This bone carries the ring finger of a robot hand and rocks, so that the palm can cup: 8° about a crosswise axis, no roll, stops at both ends. Origin on the finger's bending axis; x ahead, y to the thumb, z to the back.

- Finger: a tongue 2.3 mm thick and 5 mm wide, 0.1 to 2.4 mm above the axis. It spreads on a 2.5 mm pin at x = −7; its tail needs a wall at x = −9.5.
- Pivot: a spherical bearing, ball 5 mm wide, centred at (−39.5, 17.5, 4.8), M3 along y, in a fixed eye 3 mm thick.
- Two link balls on M2 screws from below, at (−18.5, 4.3) and (−28, 8.7), seats at z = −0.3.
- A small M1.6 × 4 screw in the slanted thumb side, 3.5 mm along it from x = −12, at z = 2.75; it clamps nothing.
- From about 5 mm behind the pivot, two fixed plates leave a 5 mm gap. The lower is 5.4 mm under the bearing's centre. The bone rests 3° nose-down and rolled by 5°, thumb side up.

Worst load: 5 N upward, 86 mm ahead. Twenty a year.

The pivot lies 17.5 mm to the side of the finger's line, so the bone runs forward as a slanted bar from a cheek beside the bearing to a fork at the knuckle. It is milled from 7075 on both sides, then slotted.

The fork has a 2.5 mm slot between two 2.5 mm cheeks, and the slot's end is the wall for the tongue. Behind it the bar is 4.5 mm high. Beside the front link's screw hole, 5 N × 105 mm gives roughly 60 MPa.

The bearing would let the bone roll. A rib 1.5 mm wide beside the ball therefore runs 0.05 mm off the fixed eye; it steadies the bone and leaves the rocking free.

A heel reaches back between the two plates and meets the upper one after 8°. Its underside lies at z = −0.29, 0.6 mm lower than the cheek's, which makes the heel 3.4 mm high; so it stands on the lower plate when the palm is flat, and no separate stops are needed. Level with the cheek, from z = 0.3, it would be only 2.8 mm high and hang 0.6 mm above that plate, and the bone would tip back some 5° before it stops.

The part in FreeCAD (millimetres):

```python
"""Ring metacarpal."""

import math
import FreeCAD as App
import Part
from FreeCAD import Vector

RING_KNUCKLE, RING_YAW, RING_PITCH, RING_ROLL = (49, -35.5, -3), -11.5, 3, 5
M1_6 = 1.6
M2 = 2
M3 = 3
LEAD = 0.3
SPREAD_X, TAIL, FORK = -7, 2.5, (-2.5, 0, 2.5, 5)  # spread pin behind the flexion axis; tongue behind the pin; heights of the fork's four faces
SPREAD_PIN = 2.5
FORK_BACK, BAR_W, BAR_LOW = -12, 4.6, 0.5
BALL_SEAT, BLIND = -0.3, 4.3  # bosses under the metacarpals, and the depth of their M2 holes
LARGE_WIDTH, LARGE_EYE, LARGE_THICK = 5, 9, 3
RING_BALL = (-39.5, 17.5, 4.8)
RING_CHEEK = (11, 15)
RING_FLANK, RING_FLANK_SCREW = ((FORK_BACK, BAR_W / 2), (-22, 9)), (3.5, 2.75)  # the slanted side behind the fork; a small screw along it and up
HEEL_H = 3.4
GUIDE_PLAY, GUIDE_W, BALL_ROOM = 0.05, 1.5, 5.2  # a guide beside each ball bears on the rod end's eye, so the bone cups and sways but cannot roll
GUIDE_H = (LARGE_WIDTH - LARGE_THICK) / 2 - GUIDE_PLAY
CROSS_LINKS = ((-18.5, 4.3, BALL_SEAT), (-28, 8.7, BALL_SEAT))  # seats of their balls

X, Y, Z = Vector(1, 0, 0), Vector(0, 1, 0), Vector(0, 0, 1)
XY = App.Placement()
UPRIGHT = App.Placement(Vector(), App.Rotation(X, 90))


def heading(a, b):
    return math.degrees(math.atan2(b[1] - a[1], b[0] - a[0]))


def shape(*corners):
    """A polygon."""
    points = [Vector(x, y, 0) for x, y in corners]
    return Part.Face(Part.makePolygon(points + points[:1]))


def slab(face, low, high, on=XY):
    """Extrudes a face between two heights over a plane."""
    solid = face.translated(Vector(0, 0, low)).extrude(Vector(0, 0, high - low))
    return solid.transformed(on.toMatrix())


def hole(d, x=0, y=0, low=-60, high=60, on=XY):
    return Part.makeCylinder(d / 2, high - low, Vector(x, y, low)).transformed(on.toMatrix())


# in the ring knuckle's frame
RING_SCREW = (App.Placement(Vector(*RING_FLANK[0], 0), App.Rotation(Z, heading(*RING_FLANK)))
              * UPRIGHT * App.Placement(Vector(*RING_FLANK_SCREW, 0), App.Rotation()))


def knuckle_fork():
    half = BAR_W / 2
    outline = Part.Wire([
        Part.makePolygon([Vector(SPREAD_X, half, 0), Vector(FORK_BACK, half, 0),
                          Vector(FORK_BACK, -half, 0), Vector(SPREAD_X, -half, 0)]),
        Part.Arc(Vector(SPREAD_X, -half, 0), Vector(SPREAD_X + half, 0, 0), Vector(SPREAD_X, half, 0)).toShape(),
    ])
    fork = slab(Part.Face(outline), FORK[0], FORK[3])
    fork = fork.cut(Part.makeBox(TAIL - SPREAD_X, 2 * BAR_W, FORK[2] - FORK[1],
                                 Vector(SPREAD_X - TAIL, -BAR_W, FORK[1])))
    # reamed hole, with a lead-in on the top face
    fork = fork.cut(hole(SPREAD_PIN, SPREAD_X))
    return fork.cut(Part.makeCone(SPREAD_PIN / 2 + LEAD, SPREAD_PIN / 2, LEAD, Vector(SPREAD_X, 0, FORK[3]), -Z))


half, (x, _, z), (inner, outer) = BAR_W / 2, RING_BALL, RING_CHEEK
frame = App.Placement(Vector(*RING_KNUCKLE),
                      App.Rotation(Z, RING_YAW) * App.Rotation(Y, RING_PITCH) * App.Rotation(X, RING_ROLL))
heel, low, high = x - 9, z - LARGE_EYE / 2, z + LARGE_EYE / 2
sole = -frame.multVec(Vector(x - 5, inner, 0)).z / frame.Rotation.multVec(Z).z  # the lower plate's top, where the heel stands when the palm is flat; the slab below starts here, and the side view trims the rest of it

bone = slab(shape((FORK_BACK, -half), *RING_FLANK, (x + 5, outer), (x - 3.5, outer), (x - 5, outer - 1.8),
                  (heel, outer - 1.8), (heel, inner), (x, inner), (-27, 5), (-24, 5)), sole, high)
bone = bone.fuse(Part.makeBox(GUIDE_W, GUIDE_H, high - low, Vector(x - GUIDE_W / 2, outer, low)))
side = shape((FORK_BACK, BAR_LOW), (FORK_BACK, FORK[3]), (-23, FORK[3]), (-25, high), (x - 1, high), (x - 3.5, 4.5),
             (x - 3.5, sole + HEEL_H), (heel, sole + HEEL_H), (heel, sole),
             (x - 2.5, sole), (x - 2.5, low), (x + 4, low), (x + 4, BAR_LOW))
bone = bone.common(slab(side, -20, 20, UPRIGHT)).removeSplitter()
bone = bone.fuse(knuckle_fork()).removeSplitter()
bone = bone.cut(hole(M3, x, z, on=UPRIGHT))
bone = bone.cut(hole(BALL_ROOM, x, z, high=-outer, on=UPRIGHT))
bone = bone.cut(hole(M1_6, low=-BAR_W - 1, high=1, on=RING_SCREW))
for seat_x, seat_y, seat_z in CROSS_LINKS:
    bone = bone.fuse(hole(4, seat_x, seat_y, seat_z, BAR_LOW + 1)).removeSplitter()
    bone = bone.cut(hole(M2, seat_x, seat_y, high=seat_z + BLIND))

result = bone.removeSplitter()
Part.show(result)
```
